This conductor takes the whole current of a drone's battery, about 75 A steadily and 230 A for 20 seconds, from the cells' minus tab to the monitor board behind them. With x from the battery's middle, z from its underside and y rearward from the tab's back, the tab is an upright copper sheet from x = -35 to -23 and z = 5.4 to 21.4; the board's front face is at y = 12.1, it is 1.6 mm thick, and it has five plated 3 mm holes at z = 34.5 and x = -11, -5.5, 0, 5.5 and 11. At the board's height the plus conductor begins at x = 16 and needs 3 mm of air; 200 a year.

The current has to climb, cross to the middle and turn rearward. One piece of 2 mm copper does that with a single bend, so the only joints are the two soldered ends.

The upright lies flat on the tab over 9.5 × 16 mm, a broad solder face. It then slants up to the middle, nowhere narrower than about 11 mm. That is 22 mm² or more: over some 50 mm of path, 230 A loses about 2 W and 75 A about 0.2 W.

At the top it bends rearward, with a 2 mm inner radius, into a shelf 26 mm wide that ends at x = 13, 3 mm from the plus conductor. Five fingers, 2 × 2 mm, enter the 3 mm holes and stand 1.5 mm out behind the board for soldering. They share the peak at 46 A each.

It is laser-cut, bent, and tinned so that it solders well.

The part in build123d (millimetres):

```python
"""Minus strap. Built where it stands in the battery: x and z are the brief's, but the tab's back lies at y = 63.3."""

import math
from build123d import *

TAIL = 85
PACK_H = 64
END_T = 2.5
CASE_TO = TAIL - END_T
CELL_PITCH = 21.5
ROW_H = CELL_PITCH * math.sin(math.radians(60))
LINK_MARGIN = 8
MINUS_TAB = (63.3, 23)
STRAP_T, STRAP_W, STRAP_BEND_R, FINGER_W, FINGER_L = 2, 10, 2, 2, 3.1
MONITOR_T = 1.6
MONITOR_Z = PACK_H / 2
POST_L = 5.5
MONITOR_Y = CASE_TO - POST_L - MONITOR_T
POWER_X = [-11, -5.5, 0, 5.5, 11]
CELLS_MINUS_Z = 2.5


def outline(*corners):
    """A closed outline through (x, y) or (x, y, corner radius)."""
    with BuildSketch() as shape:
        with BuildLine():
            Polyline(*[c[:2] for c in corners], close=True)
        make_face()
        for radius in {c[2] for c in corners if len(c) > 2}:
            spots = [Vector(*c[:2]) for c in corners if c[2:] == (radius,)]
            fillet([v for v in shape.vertices() if any((Vector(v) - s).length < 1e-4 for s in spots)], radius)
    return shape.sketch


def both_sides(half):
    """The corners of an outline that is symmetric about x = 0."""
    return [*half, *[(-c[0], *c[1:]) for c in reversed(half)]]


def prism(plane, shape, start, end, mode=Mode.ADD):
    """Extrudes an outline that is drawn on a plane, between two offsets from it."""
    extrude(plane.offset(start) * shape, amount=end - start, dir=plane.z_dir, mode=mode)


STRAP_TOP, STRAP_HALF = MONITOR_Z + CELLS_MINUS_Z + STRAP_T / 2, POWER_X[-1] + 2


def minus_strap_faces():
    """Its upright, from the minus plate's tab, and its shelf, whose fingers are soldered into the cell monitor."""
    bend, foot, low = STRAP_T + STRAP_BEND_R, -MINUS_TAB[1], PACK_H / 2 - ROW_H - LINK_MARGIN
    top, start = STRAP_TOP - bend, MINUS_TAB[0] + bend
    upright = outline((foot + 0.5 - STRAP_W, low, 1), (foot, low, 1), (foot, 13, 3), (STRAP_HALF, 25, 3), (STRAP_HALF, top), (-STRAP_HALF, top), (-STRAP_HALF, top - 2, 1), (foot + 0.5 - STRAP_W, low + 2 * LINK_MARGIN, 3))
    with BuildSketch() as shelf:
        add(outline(*both_sides([(STRAP_HALF, start), (STRAP_HALF, MONITOR_Y)])))
        with Locations([(x, MONITOR_Y) for x in POWER_X]):
            Rectangle(FINGER_W, FINGER_L, align=(Align.CENTER, Align.MIN))
    return upright, shelf.sketch


upright, shelf = minus_strap_faces()
with BuildPart() as strap:
    prism(Plane.XZ, upright, -MINUS_TAB[0] - STRAP_T, -MINUS_TAB[0])
    prism(Plane.XY, shelf, STRAP_TOP - STRAP_T, STRAP_TOP)
    with BuildSketch(Plane.YZ):
        with Locations((MINUS_TAB[0] + STRAP_T + STRAP_BEND_R, STRAP_TOP - STRAP_T - STRAP_BEND_R)):
            Circle(STRAP_T + STRAP_BEND_R)
            Circle(STRAP_BEND_R, mode=Mode.SUBTRACT)
            Rectangle(10, 10, align=(Align.MAX, Align.MIN), mode=Mode.INTERSECT)
    extrude(amount=STRAP_HALF, both=True)

result = strap.part
```
